A spraying quadcopter's centre frame has two members 35 mm apart, and this is the lower one; 300 are needed a year. From its centre, four arms leave on the diagonals, each with a 140 N rotor 700 mm out and clamped by M4 bolts at 98 and 148 mm, 20 mm either side of the arm's axis, with a 3 mm dowel on the axis at 98 mm; legs hang from M4 screws at (±100.9, ±70) and (±125.9, ±70), cover posts from M3 screws at (±45, ±110), a circuit board stands on four M3 screws at radius 40 mm, 22.5° from the x axis and every 90° on, and two 6 mm battery leads rise at (−33, ±7) in 9 mm grommets. Thinner leads drop at the front, the rear and one side, spray mist gets in, and the cover leaves 136 mm to each side, but 134 mm at the middle of the rear, where its fixing tab hangs past, and 163 mm along the diagonals, where the arms' grommets reach in.

Everything that meets this part bears on a flat top or underside, so it is a plate: 2 mm 6061-T6, laser cut with all its holes in one pass.

Two rotors on one side lift 280 N at 495 mm from the centreline, or 139 N m. The two members, 37 mm apart between their middles, turn this into 3.7 kN of push or pull. Across the middle, 260 mm less two 44 mm windows leaves 172 mm, so the stress is about 11 MPa. Each leg screw lies within 23 mm of a clamp bolt, so leg loads cross little bare plate, but the bending there in a hard landing is still to be tested.

The outline is 268 x 260 mm, with corners cut square to the arms at 158 mm. Four windows, 44 x 60 and 56 x 44 mm, pass the thin leads and save 55 g. Their corners have a 6 mm radius. The dowel hole is 3.4 mm, since the dowel locates in the clamp and only passes through here.

The part in CadQuery (millimetres):

```python
"""Lower plate."""

import math
import cadquery as cq

CLEAR = {3: 3.4, 4: 4.5, 5: 5.5}
ARM_Z = 514
PLATE_T, PLATE_X, PLATE_Y, PLATE_CORNER = 2, 134, 130, 158
CLAMP_H = 17.5
CLAMP_BOLT = 20
CLAMP_RS = (98, 148)
LOWER_Z = ARM_Z - CLAMP_H - PLATE_T
POST_X = 45
POST_Y = 110
PDB_HOLE_R = 40
LEAD_X = -33
LEAD_Y = 7
LEAD_WAY = 9
LEG_SPLAY, SKID_X, SKID_Z, LEG_Y = 18, 274, 17, 70
LEG_TOP = (LOWER_Z - SKID_Z) / math.cos(math.radians(LEG_SPLAY))  # where the leg's axis meets the lower plate
LEG_SCREWS = (-18, 7)  # along x from the leg's axis, in the lower plate
LEG_TOP_X = SKID_X - LEG_TOP * math.sin(math.radians(LEG_SPLAY))


def polar(radius, angle):
    return radius * math.cos(math.radians(angle)), radius * math.sin(math.radians(angle))


def octagon(half_x, half_y, corner):
    """Corners of a rectangle whose own corners are cut off square to the diagonals, at that distance from the centre."""
    reach = corner * math.sqrt(2)
    quarter = [(half_x, reach - half_x), (reach - half_y, half_y)]
    half = quarter + [(-x, y) for x, y in quarter[::-1]]
    return half + [(-x, -y) for x, y in half]


CLAMP_HOLES = [
    (cq.Location((0, 0, 0), (0, 0, 1), 45 + 90 * k) * cq.Location((r, y, 0))).toTuple()[0]
    for k in range(4)
    for r in CLAMP_RS
    for y in (-CLAMP_BOLT, CLAMP_BOLT)
]
LEG_HOLES = [(side * (LEG_TOP_X + x), side * y) for side in (1, -1) for y in (-LEG_Y, LEG_Y) for x in LEG_SCREWS]
POST_HOLES = [(x, y) for x in (-POST_X, POST_X) for y in (-POST_Y, POST_Y)]
DOWEL_HOLES = [polar(CLAMP_RS[0], 45 + 90 * k) for k in range(4)]
PDB_HOLES = [polar(PDB_HOLE_R, 22.5 + 90 * k) for k in range(4)]
LEAD_HOLES = [(LEAD_X, -LEAD_Y), (LEAD_X, LEAD_Y)]
LOWER_WINDOWS = [((96, 0), 44, 60), ((-96, 0), 44, 60), ((0, -96), 56, 44), ((0, 96), 56, 44)]
LOWER_DRILLING = [(POST_HOLES + PDB_HOLES + DOWEL_HOLES, CLEAR[3]), (LEG_HOLES, CLEAR[4]), (LEAD_HOLES, LEAD_WAY)]

plate = (
    cq.Workplane("XY")
    .polyline(octagon(PLATE_X, PLATE_Y, PLATE_CORNER))
    .close()
    .extrude(PLATE_T)
    .edges("|Z")
    .fillet(8)
)
for at, width, length in LOWER_WINDOWS:
    window = cq.Workplane("XY").center(*at).rect(width, length).extrude(PLATE_T).edges("|Z").fillet(6)
    plate = plate.cut(window)
for places, d in [(CLAMP_HOLES, CLEAR[4]), *LOWER_DRILLING]:
    plate = plate.cut(cq.Workplane("XY").pushPoints(places).circle(d / 2).extrude(PLATE_T))

result = plate
```
